A servo tilts the camera of a toy drone through a pinion and this wheel. The wheel must drive the camera by friction only, so that a child who turns the camera by hand slips it and spares the teeth.

All distances run outward from the flat end face of the camera, along the tilt axis:
- a 3.8 mm stub of the camera reaches 4.15 mm;
- a foam washer, 12.4 mm outside, 6.4 inside and 1.0 thick, is stuck to the face. Squeezed to 0.65 mm it slips at about 11 N mm;
- the pinion has 26 teeth, module 0.5, 20°, from 0.35 to 1.9 mm, with its axis 14.5 mm away;
- the body's wall stands at 2.42 mm, with a 6.2 mm bearing bore to 4.55 mm. The bore is split at the axis, and the wheel is lowered into its lower half.

The camera's recess round the wheel is 17.1 mm across. The camera can shift 0.05 mm along the axis, away from the wheel. Travel is 190°, at 90° a second, dry, with no grease. Yearly need: 100,000.

The centre distance settles the teeth: 14.5 = 0.25 x (26 + z) gives 32. Full teeth would make 17 mm over the tips, with 0.05 mm a side in the 17.1 mm recess. That is too little: the wheel can shift 0.1 mm on the stub, so such tips would rub in the recess and add drag when the camera slips. I therefore take 0.15 mm off each tip. That makes 16.7 mm over the tips, which leaves 0.1 mm at full shift and still a contact ratio of 1.4.

I mould the wheel in acetal, since it runs dry on the stub, in the bearing and against the pinion. At the slip torque a tooth carries 11 / 8 = 1.4 N, or roughly 5 MPa at its root.

The toothed disc is 1.8 mm wide and starts 0.1 mm from the camera. A pocket 0.55 mm deep takes the washer, so the foam is left with 0.65 mm as drawn. The pocket is 12.8 mm across and leaves 0.9 mm of rim under the teeth.

A 6 mm hub runs in the wall's bore, and a 4 mm hole in it runs on the stub, each with 0.2 mm of play. Where the hub leaves the disc, a coned collar ends 0.05 mm from the wall. It takes the washer's thrust and leads the wheel in at assembly. The thrust closes that gap and pushes the camera 0.05 mm the other way, so in use the foam stands nearer 0.75 mm and slips at roughly 11 x 0.25 / 0.35 = 8 N mm; a tooth then carries 1 N rather than the 1.4 N above.

The part in build123d (millimetres):

```python
"""Tilt wheel. Turns freely on the camera's stub, and drives it through the friction washer in its pocket.

Built outward along z from the disc's inner face, which lies 0.1 mm from the camera's end face.
POCKET_X, COLLAR_X, GEAR_X and WHEEL_END count from the drone's middle, where the camera's end face is at 9.15.
"""

from math import acos, cos, degrees, pi, radians, sin, tan
from build123d import *

DRAFT = 0.6
BASE = (Align.CENTER, Align.CENTER, Align.MIN)
POCKET_X = 11.5  # the body's wall 7 mm below the axis; it leans out to 11.57 at the axis
TRUNNION_D = 6
WHEEL_END = 13.5
SEAT_PLAY = 0.2
COLLAR_D = 8
COLLAR_X = POCKET_X + 0.02
STUB_D = 3.8
GEAR_M = 0.5
WHEEL_TEETH = 32
GEAR_X = 9.25
GEAR_W = 1.8
BACKLASH = 0.16
TIP_CUT = 0.15  # off each tooth's tip, so that it clears the camera's recess when the wheel shifts on the stub
WASHER_D = 12.4
WASHER_POCKET = 0.55


def polar(r, angle, z=0.0):
    return Vector(r * cos(radians(angle)), r * sin(radians(angle)), z)


def posts(places, d, root, tip, draft=DRAFT):
    """Round bosses or core pins, d across at the tip."""
    wide, way = d / 2 + abs(tip - root) * tan(radians(draft)), (0, 0, tip - root)
    planes = [Plane((p[0], p[1], root), z_dir=way) for p in map(tuple, places)]
    return [Solid.make_cone(wide, d / 2, abs(tip - root), p) if draft else Solid.make_cylinder(d / 2, abs(tip - root), p) for p in planes]


def holes(places, d, mouth, floor):
    return posts(places, d, mouth, floor, 0)


def collar(x0, x1):
    """A thrust face, coned so that it leads in past the body's wall as the wheel is lowered"""
    return Solid.make_cone(COLLAR_D / 2 + 0.5, COLLAR_D / 2 - 0.4, abs(x1 - x0), Plane((x0, 0, 0), x_dir=(0, 0, -1), z_dir=(x1 - x0, 0, 0)))


def gear_outline(teeth):
    """Involute teeth of 20 degrees; the first points along +x."""
    pitch_r = GEAR_M * teeth / 2
    base_r, root_r, tip_r = pitch_r * cos(radians(20)), pitch_r - 1.4 * GEAR_M, pitch_r + GEAR_M - TIP_CUT
    involute = lambda r: tan(acos(min(base_r / r, 1))) - acos(min(base_r / r, 1))
    half = lambda r: degrees((pi * GEAR_M - BACKLASH) / (4 * pitch_r) + involute(pitch_r) - involute(r))
    with BuildSketch() as outline:
        with BuildLine():
            for a in (360 * k / teeth for k in range(teeth)):
                for s in (-1, 1):
                    ThreePointArc(*(polar(r, a + s * half(r)) for r in (root_r, pitch_r, tip_r)))
                Line(polar(tip_r, a - half(tip_r)), polar(tip_r, a + half(tip_r)))
                Line(polar(root_r, a + half(root_r)), polar(root_r, a + 360 / teeth - half(root_r)))
        make_face()
    return outline.sketch


with BuildPart() as part:
    extrude(gear_outline(WHEEL_TEETH), amount=GEAR_W, dir=(0, 0, 1))
    add(collar(GEAR_W, COLLAR_X - GEAR_X).rotate(Axis.Y, -90))
    Cylinder(TRUNNION_D / 2, WHEEL_END - GEAR_X, align=BASE)
    chamfer(part.faces().sort_by(Axis.Z)[-1].edges(), 0.2)
    add(holes([(0, 0)], STUB_D + SEAT_PLAY, 0, WHEEL_END) + holes([(0, 0)], WASHER_D + 0.4, 0, WASHER_POCKET), mode=Mode.SUBTRACT)

result = part.part
```
